Over the last 31 mm of stroke this sleeve closes the exhaust of an air cylinder by entering a lip seal (32.2 mm free bore) in the end cap. It stands on the piston's face, which is our datum. One sits round the 24.97 mm rod and another round a 24.9 mm nut, and one design should serve both. Rod shoulder and nut both press on a 22 mm hub, 2.5 mm high, and must not clamp the sleeve.

A rubber buffer round the foot has a lip 2.8 mm high with a 30.6 mm bore, which can press the sleeve away from the piston. At the end of stroke the seal's lip is 10.3 mm from the datum and the cap's floor 47.5 mm; between them is a 34.8 mm opening. Trapped air presses from outside with up to 30 bar. 40,000 a year.

Length comes first: 10.3 mm to the seal, 31 mm of cushioning and a 3 mm nose put the tip 44.3 mm from the piston, still 3.2 mm short of the cap's floor. The nose starts at 30 mm, under the seal's 32.2 mm, so it finds its way in.

The outside is 33.6 mm at the root with half a degree of draft, so the part leaves the mould and the seal grips more firmly as the piston goes in. A 25.2 mm bore suits both rod and nut.

At the foot, an inner flange 2.2 mm thick sits round the 2.5 mm hub, so 0.3 mm of play keeps it out of the clamp. The buffer's lip, squeezed under an outer step, pushes the flange against shoulder or nut.

Acetal slides well on the seal. Just behind the nose the wall is 3.5 mm, and 30 bar gives 3 × 16.4 / 3.5 = 14 MPa. The mould's gate is at the root, away from the sealing face.

CAD program (build123d, mm):

```python
"""Cushion sleeve."""

from math import radians, tan
from build123d import *

CUSHION = 31  # cushioned travel at each end
EDGE = 0.5
RECESS_AT = 44
CUSHION_GROOVE_AT = 37
HUB_D = 22
HUB_L = 2.5
PLAY = 0.1  # between hub and flange, all round
SLEEVE_D, SLEEVE_BORE, SLEEVE_FOOT_D, SLEEVE_DRAFT = 33.6, 25.2, 30.4, 0.5
SLEEVE_NOSE_L, SLEEVE_NOSE_D = 3, 30
FLANGE_PLAY = 0.3  # the sleeve's flange is this much shorter than the hub, so the nut clamps metal only
CUSHION_LIP_AT = 3.7
BUFFER_L = 7
STOP_AT = RECESS_AT + BUFFER_L  # from the end cap's outer mounting face to the piston's face, at the end of its stroke
SLEEVE_L = STOP_AT - (CUSHION_GROOVE_AT + CUSHION_LIP_AT) + CUSHION + SLEEVE_NOSE_L


def slope(degrees):
    return tan(radians(degrees))


def half_section(points):
    """A half section to revolve about Z. A point is (radius, z), or (radius, z, fillet) at a rounded corner."""
    with BuildSketch(Plane.XZ) as section:
        Polygon(*[point[:2] for point in points], align=None)
        for r, z, corner in (point for point in points if len(point) == 3):
            fillet(section.vertices().sort_by_distance((r, z, 0))[0], corner)
    return section.sketch


def sleeve_section():
    """z = 0 is the piston's face. The buffer's lip holds the flange against the rod's shoulder or the nut; the nose finds the cushion seal."""
    lean, nose_at, flange_r = slope(SLEEVE_DRAFT), SLEEVE_L - SLEEVE_NOSE_L, HUB_D / 2 + PLAY
    return [(flange_r, FLANGE_PLAY), (SLEEVE_FOOT_D / 2, FLANGE_PLAY), (SLEEVE_FOOT_D / 2, HUB_L, EDGE), (SLEEVE_D / 2, HUB_L), (SLEEVE_D / 2 - nose_at * lean, nose_at),
            (SLEEVE_NOSE_D / 2, SLEEVE_L),
            (SLEEVE_BORE / 2 + (SLEEVE_L - HUB_L) * lean, SLEEVE_L), (SLEEVE_BORE / 2, HUB_L, EDGE), (flange_r + HUB_L * lean, HUB_L)]


with BuildPart() as sleeve:
    revolve(half_section(sleeve_section()), Axis.Z)

result = sleeve.part
```
